- Closes one side, and one edge of the top, of a linear slide with 337 mm between its end blocks. Two per robot, 20 a year.
- The works fits the same closure, in other lengths, to its whole slide range, 54 and 74 mm wide.
- Datum: the slide's outer side, and the rail's underside.
- Rail: its side lies 3 mm in and is 15.5 mm high, with M3 threads at height 12, 6.5 mm from each end block.
- Carriage: flanks 9 mm in, up to height 33.9. Above that, a neck whose side is 20.5 mm in. A deck passes over at 37.6.
- The lower edge at 2 lines up with both end blocks, the top edge at 37 with the one away from the motor. The drive block's shoulder stands 1 mm higher, at 38.
- A magnet strip 2 mm wide and 1.4 mm high is glued beside the slot in which the neck runs, flush with the top. It holds one edge of a steel strip, 38 mm wide and centred on the slide, which closes that slot.
- Position sensors clamp anywhere along the side on nuts 6 mm wide, at height 20.
- Dry hall with dust and drips.

A constant section used across a whole slide range calls for an extrusion. The die is shared, and this part only needs sawing to 336.6 mm, two counterbored holes and anodising. 6063-T6 extrudes cleanly in thin walls.

The wall is 3 mm thick where it lies against the rail and 2 mm higher up. Between them it thickens to 4 mm round a T-slot with a 3 mm mouth, for the sensor nuts. The slot is 6.4 mm wide inside, because at 6 mm, exactly the nuts' width, they would jam in it. The lip reaches 20 mm inward, which leaves 0.5 mm to the carriage's neck. It is 2.6 mm thick, so its underside at 34.4 clears the carriage's shoulder by 0.5 mm. A step at its tip takes the magnet.

The length is 0.4 mm less than the space between the end blocks, so a cover drops in after they are fixed. The screw heads sit in 1.5 mm counterbores, which leaves 1.5 mm of wall under them.

The part in CadQuery (millimetres):

```python
"""X side cover."""

import cadquery as cq

CLEARANCE = {2.5: 2.9, 3: 3.4, 4: 4.5}
STROKE = 250
DEAD = 87  # free length between the end blocks, less the stroke
SKIRT = 2
ROOF = 37
RAIL_H = 15.5
COVER_WALL, COVER_THIN, LIP_W, LIP_T, COVER_CORNER, COVER_PLAY = 3, 2, 20, 2.6, 0.8, 0.4
SLOT_Z, SLOT_MOUTH, SLOT_W, SLOT_LIP, SLOT_DEEP, SLOT_BACK = 20, 3, 6.4, 1.2, 2.8, 4  # T-slot for sensor nuts, which are 6 wide and slide in it
COVER_SCREW_X, COVER_SCREW_Z, COVER_SINK_D, COVER_SINK = 6.5, 12, 7, 1.5
MAGNET_W, MAGNET_H = 2, 1.4


def span(width, middle=0):
    return (middle - width / 2, middle + width / 2)


def cover_outline():
    """The extrusion that all the maker's slides share, as (y, z): its outer face lies on y = 0, the slide toward +y."""
    step, under = RAIL_H + 0.3, ROOF - LIP_T
    mouth, slot = span(SLOT_MOUTH, SLOT_Z), span(SLOT_W, SLOT_Z)
    return [(0, SKIRT), (COVER_WALL, SKIRT), (COVER_WALL, step), (SLOT_BACK, step), (SLOT_BACK, slot[1] + SLOT_LIP), (COVER_THIN, slot[1] + SLOT_LIP + 2),
            (COVER_THIN, under - 0.5), (COVER_THIN + 0.5, under), (LIP_W, under), (LIP_W, ROOF - MAGNET_H), (LIP_W - MAGNET_W, ROOF - MAGNET_H), (LIP_W - MAGNET_W, ROOF),
            (COVER_CORNER, ROOF), (0, ROOF - COVER_CORNER), (0, mouth[1]), (SLOT_LIP, mouth[1]), (SLOT_LIP, slot[1]), (SLOT_DEEP, slot[1]),
            (SLOT_DEEP, slot[0]), (SLOT_LIP, slot[0]), (SLOT_LIP, mouth[0]), (0, mouth[0])]


free = STROKE + DEAD
cover_screws = [(x, COVER_SCREW_Z) for x in span(free - 2 * COVER_SCREW_X)]

cover = (
    cq.Workplane("YZ")
    .polyline(cover_outline())
    .close()
    .extrude((free - COVER_PLAY) / 2, both=True)
    .copyWorkplane(cq.Workplane("XZ"))
    .pushPoints(cover_screws)
    .cboreHole(CLEARANCE[3], COVER_SINK_D, COVER_SINK, depth=COVER_WALL)
)

result = cover
```
